When a contactor pole opens, an arc burns at each end of its moving bridge. This part stands just beyond one pair of contact tips and has to draw that arc outward, break it up and cool it. Distances are from the pole's centre, heights from the front face of the fixed copper arm.

- The tips are 5.2 mm across, centred 9.5 mm out; the moving bridge ends 12.25 mm out.
- Pocket in the plastic housing: 9.3 mm wide at the front and 9.1 mm at the ledges, from 13.3 to 18.2 mm out.
- Ledges carry the part 1.5 mm high, along the pocket's two sides; between them 7.3 mm is open. A cover rib holds it down at 14 mm.
- A live copper riser stands 20 mm out. The part must touch no live metal.
- 400 V AC, 17.3 A, higher while the motor starts.
- Wanted: 360,000 a year.

To attract an arc the plate has to be magnetic, which rules out copper and brass. Plain DC01 steel sheet does it, zinc plated against rust.

I bend it into a U that opens towards the tips. The web stands at the far end of the pocket, 18 mm out, and the legs reach back to 13.5 mm, so the arc is drawn in between them. That leaves 1.25 mm to the end of the moving bridge and 2 mm to the live riser. Since the plate is insulated, an arc that reaches it splits into two shorter ones in series, and the steel takes up heat.

The U is 8.9 mm wide, 4.5 mm deep and 12.5 mm high, which fills the height between ledges and cover rib. Sheet of 0.8 mm with an inner bend radius of 0.8 mm comes off a progressive die in two bends. The legs rest on the ledges at the pocket's sides. The U has 0.2 mm of play in width there, and bent 0.1 mm too wide it still goes down. A U of 9.1 mm would have only 0.02 mm of play: with the same error it would jam in the tapered pocket over 4 mm above the ledges, and the cover would not close.

The model, in build123d:

```python
"""Arc plate. A steel U beyond the tips, on ledges and clear of both contacts; it draws the arc outward and splits it in two.
Drawn lying down: x runs from the ledges to the cover rib, z from the web's outer face towards the tips.
ARC_Y counts from the pole's centre, ARC_Z from the mounting panel, 62 mm behind the arm's front face."""

from build123d import *

DRAFT = 0.5
ARC_W, ARC_Y, ARC_Z, ARC_T = 8.9, (13.5, 18), (63.5, 76), 0.8  # the width has 0.2 mm of play at the ledges
KEEP = Mode.INTERSECT
SIDE_VIEW = Plane.YZ


def drafted(sketch, start, end, mode, angle, plane):
    """Extrudes a sketch that has its full size at start, and narrows towards end."""
    neutral = plane.offset(start)
    with BuildPart() as body:
        extrude(neutral * sketch, end - start, dir=plane.z_dir)
        if angle:
            sides = [face for face in body.faces() if abs(face.normal_at().dot(plane.z_dir)) < 0.5]
            draft(sides, neutral, angle if end > start else -angle)
    add(body.part, mode=mode)


def prism(outline, start, end, mode=Mode.ADD, angle=DRAFT, plane=Plane.XY, corner=0):
    with BuildSketch() as shape:
        with BuildLine():
            Polyline(outline, close=True)
        make_face()
        if corner:
            fillet(shape.vertices(), corner)
    drafted(shape.sketch, start, end, mode, angle, plane)


def block(x0, x1, y0, y1, start, end, mode=Mode.ADD, angle=DRAFT, plane=Plane.XY, corner=0):
    prism([(x0, y0), (x1, y0), (x1, y1), (x0, y1)], start, end, mode, angle, plane, corner)


def bent_strip(path, t, r, x0, x1):
    """Strip from x0 to x1 along a middle line of (y, z) points, with the inner radius r."""
    with BuildPart() as strip:
        with BuildSketch(SIDE_VIEW.offset(x0)):
            for side in (Side.LEFT, Side.RIGHT):
                with BuildLine():
                    FilletPolyline(path, radius=r + t / 2)
                    offset(amount=t / 2, side=side)
                make_face()
        extrude(amount=x1 - x0, dir=(1, 0, 0))
    add(strip.part)


x, depth, height = (ARC_W - ARC_T) / 2, ARC_Y[1] - ARC_Y[0], ARC_Z[1] - ARC_Z[0]
with BuildPart() as plate:
    bent_strip([(-x, depth + 1), (-x, ARC_T / 2), (x, ARC_T / 2), (x, depth + 1)], ARC_T, ARC_T, 0, height)
    block(0, height, -ARC_W, ARC_W, 0, depth, KEEP, 0)

result = plate.part
```
